Under each well plate of a DNA extractor, four heated aluminium strips must float together, 1 mm up and 1 mm down from mid-position, to suit plates that vary. Design what carries them. Datum: the plate's centre, with z 0 at the underside of the chamber floor above.

- The strips are 7 x 76 mm, centred at x ±4.5 and ±49.5, and stand on its top face, at z -1 in mid-position. Each takes two M3 screws from below, at y ±30.5.
- Leads leave each strip downward: a 3 x 5 mm pair at y 0, and 2 mm sleeves from 3 mm probes at y ±24.
- Fixed pins, 4 mm in diameter, guide it at (±27, ±28). Springs round them, 5.5 mm outside and 4.6 mm inside, push up from below with about 1 N each.
- Two stop screws at (±27, 0) have 4 mm shoulders, and heads at z -5.

It must come out through an opening that leaves 122 x 88 mm. The heating elements reach 120 °C. 1,200 a year.

The carrier touches hot strips and passes their wiring, so it should conduct neither heat nor current. Phenolic laminate does both jobs at 120 °C and stays stiff enough for springs of 1 N.

The stops set its thickness. Their heads lie 5 mm below the floor, and 2 mm of that is travel, so 3 mm remain. It is a flat piece, 112 x 76 mm with R4 corners, milled from sheet with all its holes. A laser would char the phenolic and leave carbon, which conducts, on the edges round the leads.

Holes of 4.4 mm run on the four guide pins, and the springs' 4.6 mm bore bears on solid laminate round them. The stop holes are 5 mm, looser than the guides, so the stops never steer the carrier and make it bind.

Under each strip a 9 x 3.4 mm slot passes the element's leads. The probe holes are 2.5 mm: the 2 mm sleeves go through, but the 3 mm probes rest on the rim and can't drop out. Eight 3.4 mm holes take the strips' M3 screws.

CAD program (build123d, mm):

```python
"""Heater carrier. Here z 0 is its top face, which lies 1 mm below the chamber floor in mid-position."""

from build123d import *

NZ = (0, 0, -1)
CUT = Mode.SUBTRACT
DOWN = (Align.CENTER, Align.CENTER, Align.MAX)
CLEAR3 = 3.4
WELL = 9
STRIP_X = [WELL * (column - 6.5) for column in (1, 6, 7, 12)]
STRIP_SCREW_Y = 30.5
PROBE_D = 3
PROBE_Y = 24
CARRIER_L = 112
CARRIER_W = 76
CARRIER_T = 3
CARRIER_PINS, CARRIER_STOPS = ([(x, y) for x in (-27, 27) for y in ys] for ys in ((-28, 28), (0,)))


def spots(points, way):
    """Places whose z axis points along way, as a screw's does toward its head."""
    return [Plane(point, z_dir=way).location for point in points]


def within(frames, places):
    return [frame * place for frame in frames for place in places]


def flat(points, z=0):
    return [Pos(x, y, z) for x, y in points]


STRIP_BOLTS = spots([(0, y, -CARRIER_T) for y in (-STRIP_SCREW_Y, STRIP_SCREW_Y)], NZ)


def drill(places, d, depth):
    with Locations(*places):
        Cylinder(d / 2, depth, align=DOWN, mode=CUT)


with BuildPart() as carrier:
    with BuildSketch():
        RectangleRounded(CARRIER_L, CARRIER_W, 4)
        with Locations(*[(x, 0) for x in STRIP_X]):
            SlotOverall(9, 3.4, rotation=90, mode=CUT)
    extrude(amount=-CARRIER_T)
    drill(within([Pos(x, 0) for x in STRIP_X], STRIP_BOLTS), CLEAR3, CARRIER_T)
    drill(flat([(x, y) for x in STRIP_X for y in (-PROBE_Y, PROBE_Y)]), PROBE_D - 0.5, CARRIER_T)
    drill(flat(CARRIER_PINS), 4.4, CARRIER_T)
    drill(flat(CARRIER_STOPS), 5, CARRIER_T)

result = carrier.part
```
